What closes a quadcopter's battery for good, so that nobody can open it by hand, sits on a flame-retardant PP case with a 22.2 x 43.5 mm rim, 1.5 mm corners and 0.9 mm walls; take the rim's middle as the datum, with the tail toward +y. The side walls are missing from y = 8.7 to 19.9 mm, where latches must be free to lean in to x = ±9.55, and the pack slides up into a close bay until it meets a ceiling at z = 0.9. At y = 18.75 a loose socket with a 9.4 x 3.6 mm flange, top at z = −3.2, must stay in as its plug, a 7 x 3.6 mm shroud from above, is pulled off; 200,000 a year.

The lid has to be welded, so it takes the case's own material, flame-retardant PP. It is injection moulded as a 0.9 mm plate.

Tongues 1 mm deep and 0.8 mm thick hang inside the walls, one along each side and two at the tail. They are 0.2 mm tight. Ultrasound melts that overlap into a shear joint, which closes as the plate comes down on the rim. A sloped lead-in on each tongue finds the case first.

Notches in both long edges end at x = ±9.55. They leave the latches their travel and then stop them, so a hard pinch can't overbend them.

An opening 7.5 mm wide passes the plug's shroud and runs out through the tail edge. Beside it two fingers reach down to z = −3.1, 0.1 mm above the socket's flange. They hold the socket when the plug is pulled, yet leave it free to float.

The upper edge has a 0.6 mm chamfer, which guides the pack into the bay.

The model, in CadQuery:

```python
"""Battery lid. Its underside is z = 0. The tongues are drawn as moulded: the horn melts what is tight into the case's walls, until the lid meets the rim."""

import cadquery as cq

DRAFT = 0.75
DECK_Z = 11
PACK = (22.2, 43.5)
PACK_R = 1.5
PACK_WALL = 0.9
PACK_LEAD = 0.6
LID_Z = DECK_Z - PACK_WALL
WELD_BITE, TONGUE = 0.2, (0.8, 1)  # shear joint of the lid: what melts off each side; thickness and depth of its tongues
POWER_Y = 18.75
SHROUD = (7, 3.6)
NOSE = (5.7, 2.3, 4)
POWER_WINDOW = (SHROUD[0] + 0.5, SHROUD[1] + 0.5)  # in lid and deck; the plug of a USB charging lead passes the lid's too
SOCKET_Z = DECK_Z - 0.1 - NOSE[2]  # its shoulder
LATCH_X = 11.85
LATCH_T = 1.2
LATCH_W = 9
LATCH_ROOM = 1.1
LATCH_Y = POWER_Y - 4.5  # beside the plug, so that the pack is drawn straight
LATCH_STOP = LATCH_X - LATCH_T - LATCH_ROOM  # x at which the lid ends a pinch


room = [s / 2 - PACK_WALL for s in PACK]
lid = (
    cq.Workplane("XY")
    .box(*PACK, PACK_WALL, centered=(True, True, False))
    .edges("|Z")
    .fillet(PACK_R)
    .faces(">Z")
    .edges()
    .chamfer(PACK_LEAD)
)
latches = (
    cq.Workplane("XY")
    .pushPoints([(side * PACK[0] / 2, LATCH_Y) for side in (1, -1)])
    .rect(PACK[0] - 2 * LATCH_STOP, LATCH_W + 2.2)
    .extrude(PACK_WALL)
)
# the way to the socket is open to the tail edge
window = (
    cq.Workplane("XY", origin=(0, POWER_Y + 1, 0))
    .rect(POWER_WINDOW[0], POWER_WINDOW[1] + 2)
    .extrude(PACK_WALL)
    .edges("|Z")
    .fillet(0.4)
)
lid = lid.cut(latches).cut(window)

# A tongue along each side wall, and two along the tail wall; each has a lead-in that finds the case
first, last = 0.3 - room[1], LATCH_Y - LATCH_W / 2 - 1.5
walls = [((side * room[0], (first + last) / 2), (side, 0), last - first) for side in (1, -1)] + [((side * 7.6, room[1]), (0, 1), 3.6) for side in (1, -1)]
for at, (x, y), length in walls:
    tongue = (
        cq.Workplane(cq.Plane(origin=(*at, 0), xDir=(x, y, 0), normal=(y, -x, 0)))
        .polyline([(WELD_BITE - TONGUE[0], 0), (WELD_BITE - TONGUE[0], -TONGUE[1]), (-0.1, -TONGUE[1]), (WELD_BITE, 0.3 - TONGUE[1]), (WELD_BITE, 0)])
        .close()
        .extrude(length / 2, both=True)
    )
    lid = lid.union(tongue)

# Two fingers keep the socket in when the pack is drawn
fingers = (
    cq.Workplane(cq.Plane(origin=(0, POWER_Y, 0), xDir=(1, 0, 0), normal=(0, 0, -1)))
    .pushPoints([(side * (POWER_WINDOW[0] / 2 + 0.5), 0) for side in (1, -1)])
    .rect(0.95, 3)
    .extrude(LID_Z - SOCKET_Z - 0.1, taper=DRAFT)
)

result = lid.union(fingers)
```
